A radiator's upper oil header needs a vent opening at its outer end, closed by a G 1/2 plug to DIN 908. The plug has a 26 mm collar with 14 mm of shank below it, and seals on a copper ring of 21 x 26 x 1.5 mm. It must join, for good and oil-tight, a steel end cap, 2.5 mm thick with a flat about 79 mm across, over a central 28 mm hole. Its axis dips 18.4 degrees outward, so the ring hangs loosely on the plug as it goes in. Crews must be able to hold the socket with a spanner while they turn the plug, so that the thin cap isn't twisted. It sees oil at 2.5 bar in test. Make 1,000 a year.

The cap's hole, the plug and the hanging ring set the shape. I turn it from S235 bar, which welds readily to the cap. A pilot of 27.8 mm centres it in the 28 mm hole, and a 54 mm body gives the weld a broad foot.

At the mouth, a cone opens to 30 mm and leads the ring into a 26.4 mm seat, which leaves it 0.2 mm all round and has its floor 4 mm below the mouth. Below the seat are 16 mm of G 1/2 thread. With the ring in place 12.5 mm of the plug enters it, so the collar seals before the plug reaches the thread's end.

The body is 36 mm long, with a 32 mm spigot 8 mm long in front. Four notches, 8 mm wide and 4 mm deep, are milled into the shoulder round the spigot for the holding spanner.

The model, in CadQuery:

```python
"""Vent socket."""

import math
import cadquery as cq

PILOT_D = 27.8
PILOT_L = 3
PLUG_D = 20.955
PLUG_CORE = 19.15
VENT_D, VENT_L, SPIGOT_D, SPIGOT_L = 54, 36, 32, 8
RING_SEAT_D, RING_SEAT_H, LEAD_D, LEAD_ANGLE, PLUG_THREAD = 26.4, 4, 30, 30, 16  # a cone leads the hanging ring into its seat
NOTCHES, NOTCH_W, NOTCH_H, NOTCH_R = 4, 8, 4, 25
CHAMFER = 1


def port_profile(seat):
    """Radius and height of a plug's lead-in and ring seat, from the mouth inward."""
    lead = (LEAD_D - RING_SEAT_D) / 2 / math.tan(math.radians(LEAD_ANGLE))
    return [(LEAD_D / 2, 0), (RING_SEAT_D / 2, -lead), (RING_SEAT_D / 2, -seat)]


def socket_body(d, length, seat):
    """Round bar with a pilot, bored and tapped G 1/2 under a ring seat of that depth."""
    tapped, end = -seat - PLUG_THREAD, -length - PILOT_L
    bore = (
        cq.Workplane("XZ", origin=(0, 0, length))
        .polyline([(0, 0), *port_profile(seat), (PLUG_D / 2, -seat), (PLUG_D / 2, tapped),
                   (PLUG_CORE / 2, tapped), (PLUG_CORE / 2, end), (0, end)])
        .close()
        .revolve(360, (0, 0, 0), (0, 1, 0))
    )
    return (
        cq.Workplane("XY")
        .circle(d / 2)
        .extrude(length)
        .faces("<Z")
        .workplane()
        .circle(PILOT_D / 2)
        .extrude(PILOT_L)
        .cut(bore)
    )


body = socket_body(SPIGOT_D, VENT_L + SPIGOT_L, RING_SEAT_H)

# notches for a spanner that holds against the plug
notches = (
    cq.Workplane("XY", origin=(0, 0, VENT_L))
    .polarArray(NOTCH_R + NOTCH_W / 2, 45, 360, NOTCHES)
    .slot2D(2 * NOTCH_W, NOTCH_W)
    .extrude(-NOTCH_H)
)

result = (
    cq.Workplane("XY")
    .circle(VENT_D / 2)
    .extrude(VENT_L)
    .faces(">Z")
    .edges()
    .chamfer(CHAMFER)
    .faces(">Z")
    .workplane()
    .hole(LEAD_D)
    .union(body)
    .cut(notches)
)
```
